The right shoulder of our teaching robot needs a cover over its motor and the upper end of its belt. Five a year, indoors; it takes knocks but no working load.

Measure outward from the robot's mid-plane, and up and back from the shoulder's pitch axis, which runs straight out sideways.

- The cover rides on the shoulder, which swings about that axis by 150° forward and 60° back. The trunk's shell beside it reaches 113 mm out.
- It mounts on an upright plate, 4 mm thick, whose rear face is 28 mm behind the axis. M3 threads go through it at 150 mm out and 18 up, and at 139 out and 30 up.
- Behind the plate a small pulley, 15 mm across, stands at 134 out and 6 up, and reaches 42 mm behind the axis.
- The arm also lifts sideways by 90°. The top corner of its cover then comes to about 170 out and 4 below the axis.

The cap turns with the shoulder right beside the trunk, so its skin is a body of revolution about the pitch axis. It begins at least 130 mm out, so 17 mm stay free to the trunk's shell through the whole swing. Its radius is 60 mm near the trunk and shrinks to about 18 mm at the outer tip, 181 mm out.

The lower edge is cut on a slant, from 146 mm out and 22 below the axis to 181 out and 18 above. Toward the trunk it rounds off with an 8 mm radius, and its lowest point is 25 below the axis. The raised arm's corner passes about 6 mm under it.

One joined boss runs from the plate to the rear wall, clear of the pulley. It holds two wells with 2.5 mm floors, so both screws go in from behind and stay out of sight from the front.

A wall of about 2 mm in PA12, down to 1.8 in the dome and 1.7 round the wells, powder printed and painted, gives dome and boss in one piece. At five a year a mould would never pay.

The model, in CadQuery:

```python
"""Shoulder cap right. x: to the robot's left from its mid-plane, so this cap lies at negative x; y: to its back from the pitch axis; z: up from the floor, with the pitch axis at 1012."""

import math
import cadquery as cq

SHOULDER_Z = 1012  # pitch axis
WALL = 2
CAP, CAP_LIP = [(139, 60), (160, 48), (184, 10)], (130, 57)  # x and radius about the shoulder's pitch axis; its edge turns in to the lip
CAP_FRONT = [(135, 1085, 0), (130, 1015, 60), (134, 976, 8), (190, 1040, 0), (190, 1085, 0)]
CLEAR = {2: 2.4, 2.5: 2.9, 3: 3.4, 4: 4.5, 6: 6.6}  # clearance holes
HEAD_ROOM = {2: 4.4, 3: 6.2}  # holes that a cap head and its driver pass
POST = 10  # width of the boss round each well
ARM_PLATE = 4
SHOULDER_Y = 24
CAP_SCREWS = [(150, 1030), (139, 1042)]
FAR = 250  # through everything

WELL_FLOOR = 2.5


def cap_body(inset=0):
    start, middle, end = [(x - inset * k / 2, SHOULDER_Z - r + inset * (1 - k / 4)) for k, (x, r) in enumerate(CAP)]
    return (
        cq.Workplane("XZ")
        .moveTo(*start)
        .threePointArc(middle, end)
        .lineTo(end[0], SHOULDER_Z)
        .lineTo(CAP_LIP[0], SHOULDER_Z)
        .lineTo(CAP_LIP[0], SHOULDER_Z - CAP_LIP[1] + inset)
        .close()
        .revolve(360, (0, SHOULDER_Z), (1, SHOULDER_Z))
    )


def make_shoulder_cap_left():
    front = (
        cq.Workplane("XZ")
        .polyline([(x, z) for x, z, _ in CAP_FRONT])
        .close()
        .extrude(FAR, both=True)
        .edges("|Y and <X")
        .fillet(CAP_FRONT[1][2])
        .edges("|Y and <Z")
        .fillet(CAP_FRONT[2][2])
    )
    cap = cap_body().cut(cap_body(WALL)).intersect(front)

    (x1, z1), (x2, z2) = CAP_SCREWS
    well_y = SHOULDER_Y + ARM_PLATE
    boss = (
        cq.Workplane("XZ", origin=((x1 + x2) / 2, well_y, (z1 + z2) / 2))
        .slot2D(math.dist(*CAP_SCREWS) + POST, POST, math.degrees(math.atan2(z2 - z1, x2 - x1)))
        .extrude(-FAR)
        .intersect(cap_body(WALL / 2))
    )
    screw_holes = (
        cq.Workplane("XZ", origin=(0, well_y, 0))
        .pushPoints(CAP_SCREWS)
        .circle(CLEAR[3] / 2)
        .extrude(-WELL_FLOOR)
    )
    wells = (
        cq.Workplane("XZ", origin=(0, well_y + WELL_FLOOR, 0))
        .pushPoints(CAP_SCREWS)
        .circle((HEAD_ROOM[3] + 0.4) / 2)
        .extrude(-80)
    )
    return cap.union(boss).cut(screw_holes).cut(wells)


result = make_shoulder_cap_left().mirror("YZ")
```
